A fold-up shower seat turns on a rod through seven fixed upright bars. Design that bar; we need 140,000 a year. Heights are from the rod's axis.

- The rod is 8 mm thick, crosses the bar and turns in it.
- Two wall rails, 34 mm tall, are glued to the bar's back, 14 mm behind the axis, centred 30.1 and 183.1 mm up. Through each, a 6.3 mm screw (core 4.4 mm) enters the bar by 22 mm.
- Seat bars pass on both sides, leaving a 26 mm slot; keep 1 mm free on each side for swelling. Folded, they reach 14 mm ahead of the axis, and the upright should be flush with them.
- The seat's front rail passes over the top at a radius of 288 mm.
- The open seat's underside is 14 mm below the axis; nothing should hang lower.
- The rod pushes down with about 2.6 kN at full load, and the lower rail pulls up.
- It gets wet daily.

The slot less 1 mm a side gives a 24 mm wide bar, and the rail face and the folded seat give 28 mm of depth. I choose robinia with the grain along the bar, run through a moulder, then trimmed, rounded and bored on a router. Its heartwood is durable (class 1 to 2 of EN 350); its sapwood is not, so the bar must be free of it. Beech (class 5) would rot when wet daily, first at the foot's end grain, which carries the sitter.

The foot decides the strength. It ends flush with the seat's underside, 14 mm below the axis, so an 8.2 mm bore leaves 9.9 mm of wood under the rod. The bore is only 0.2 mm over the rod, so that the rod does not wedge the foot open. At 2.6 kN this short wood may still split, so it needs a proof load, on a soaked robinia bar.

The pilot holes are 4.8 mm wide and 23 mm deep. That gives the screw's tip 1 mm of room and leaves 5 mm of wood in front of it. The bar is 283 mm long. Its top is 269 mm above the axis, 19 mm short of the passing front rail. Edges are rounded by 2 mm, and the end corners by 3 mm.

CAD program (CadQuery, mm):

```python
"""Upright, of robinia heartwood, grain along z. Origin on the pivot; the wall is toward -y."""

import cadquery as cq

EDGE_R = 2  # on the edges of all bars
BAR_W, BAR_D = 24, 28
STOP_Z = BAR_D / 2 - 0.5  # from the pivot up to the flat on a seat bar's rear end, which bears under the lower rail
UPRIGHT_L, UPRIGHT_R = 283, 3
FOOT = BAR_D / 2  # from the pivot to an upright's lower end, flush with the open seat's underside
RAIL_H = 34
RAIL_SPACING = 153
SET_LOW = 0.4  # the lower rail lies this much below that flat, so that the seat bars bear flat once the bores' play is taken up
LOWER_RAIL_Z = STOP_Z - SET_LOW + RAIL_H / 2
RAIL_ZS = [LOWER_RAIL_Z, LOWER_RAIL_Z + RAIL_SPACING]
PILOT_D, PILOT_DEPTH = 4.8, 23
FOOT_BORE_D = 8.2

upright = (
    cq.Workplane("XY", origin=(0, 0, UPRIGHT_L / 2 - FOOT))
    .box(BAR_W, BAR_D, UPRIGHT_L)
    .edges("|X")
    .fillet(UPRIGHT_R)
    .faces("|X")
    .edges()
    .fillet(EDGE_R)
    .copyWorkplane(cq.Workplane("YZ", origin=(BAR_W / 2, 0, 0)))
    .pushPoints([(0, 0)])
    .hole(FOOT_BORE_D)
    .copyWorkplane(cq.Workplane("XZ", origin=(0, -BAR_D / 2, 0)))
    .pushPoints([(0, z) for z in RAIL_ZS])
    .hole(PILOT_D, PILOT_DEPTH)
)

result = upright
```
